A robot arm's swing is stopped by one upright pin, 10.02 mm thick, and this plate anchors it on the base. The datum is the shoulder axis at the base's top face, x forward. The pin stands at (27.9, 55.3) and takes 4.7 kN sideways, 30.5 mm above the datum. The base offers M6 threads at (−54, ±38) and (45, 45), and 8 mm dowels, 10 mm proud, at (45, −45) and (−41, 45.5). A round flange 108 mm across rises through the middle. In front, at x = 54.5, a bar 146 mm wide is screwed on by two M5 at y = ±60, 10 mm up. The arm sweeps 23 mm above the datum at the plate's corners, and 24.6 mm above it over the M6 bolts. Indoor use; 1,000 a year.

The pin's grip sets the thickness. A pin loaded 10.5 mm above its socket presses hardest at the mouth: in 20 mm of plate, 4,700 / (10 × 20) × (4 + 6 × 10.5 / 20) = 168 MPa. In 15 mm, with the load then 15.5 mm up, it would be 320 MPa, above the 235 MPa yield of S235. Twenty millimetres also stays under the sweeping arm, and so do the bolts' 4 mm heads, by 0.6 mm.

The outline is laser cut; the holes are then drilled, reamed and tapped in a jig, and the plate is nickel plated against rust, with the pin's hole plugged: a layer of 0.01 mm there would double the pin's 0.02 mm interference. The pin's hole is reamed to 10 mm for a press fit. The dowels carry the blow's shear, because the bolts stand in 6.6 mm clearance holes. Their 8.05 mm holes are blind, 12 mm deep from below.

The 109 mm opening clears the flange by 0.5 mm. It would leave a sliver under 4 mm wide at the front edge, so a 40 mm mouth removes it and the bar closes the gap.

The model, in CadQuery:

```python
"""Top plate."""

import math
import cadquery as cq

SHOULDER_RANGE = 90
PITCH = {3: 0.5, 4: 0.7, 5: 0.8, 6: 1.0, 8: 1.25}
CLEAR = {3: 3.4, 4: 4.5, 5: 5.5, 6: 6.6}


def polar(r, angle):
    return r * math.cos(math.radians(angle)), r * math.sin(math.radians(angle))


SHOULDER_STOP = SHOULDER_RANGE + 2
POST_PIN_D = 10
POST_SLEEVE = (16, 9.7, 16)
STOP_PAD = (13, 12, 18)
POST_R = 62
RIB_TO_POST = math.degrees(math.asin((STOP_PAD[2] + POST_SLEEVE[0] / 2) / POST_R))
POST_ANGLE = 180 - SHOULDER_STOP - RIB_TO_POST
COLUMN_R = 54
TOP_REAR, TOP_SEAM, TOP_HALF, TOP_T, TOP_MOUTH = -61, 54.5, 73, 20, 40
TOP_BOLTS, HEAD_BOLT, BAR_SCREW_Y = [(-54, -38), (-54, 38)], (45, 45), 60      # the third bolt is the one in front
DOWELS, DOWEL_D, DOWEL_L, DOWEL_PLAY = [(45, -45), (-41, 45.5)], 8, 20, 0.05   # they take a blow on the post, 5.6 kN each at most
POST = polar(POST_R, POST_ANGLE)      # the stop's pin
BAR_SCREW_D, BAR_SCREW_DEPTH = 5, 13

# the plate, open to the front, around the column
plate = (
    cq.Workplane("XY")
    .center((TOP_REAR + TOP_SEAM) / 2, 0)
    .rect(TOP_SEAM - TOP_REAR, 2 * TOP_HALF)
    .extrude(TOP_T)
    .cut(cq.Workplane("XY").center(TOP_SEAM, 0).rect(20, TOP_MOUTH).extrude(TOP_T))
    .cut(cq.Workplane("XY").circle(COLUMN_R + 0.5).extrude(TOP_T))
)

# bolts and the stop's pin, through from the top
plate = (
    plate.copyWorkplane(cq.Workplane("XY", origin=(0, 0, TOP_T)))
    .pushPoints([*TOP_BOLTS, HEAD_BOLT])
    .hole(CLEAR[6])
    .pushPoints([POST])
    .hole(POST_PIN_D)
)

# blind dowel holes from below
plate = (
    plate.copyWorkplane(cq.Workplane("XY"))
    .pushPoints(DOWELS)
    .circle((DOWEL_D + DOWEL_PLAY) / 2)
    .cutBlind(DOWEL_L / 2 + 2)
)

# threads stand at their major diameter, with the core hole three pitches deeper
plate = (
    plate.copyWorkplane(cq.Workplane("YZ", origin=(TOP_SEAM, 0, TOP_T / 2)))
    .pushPoints([(-BAR_SCREW_Y, 0), (BAR_SCREW_Y, 0)])
    .cboreHole(
        BAR_SCREW_D - PITCH[BAR_SCREW_D],
        BAR_SCREW_D,
        BAR_SCREW_DEPTH,
        BAR_SCREW_DEPTH + 3 * PITCH[BAR_SCREW_D],
    )
)

result = plate
```
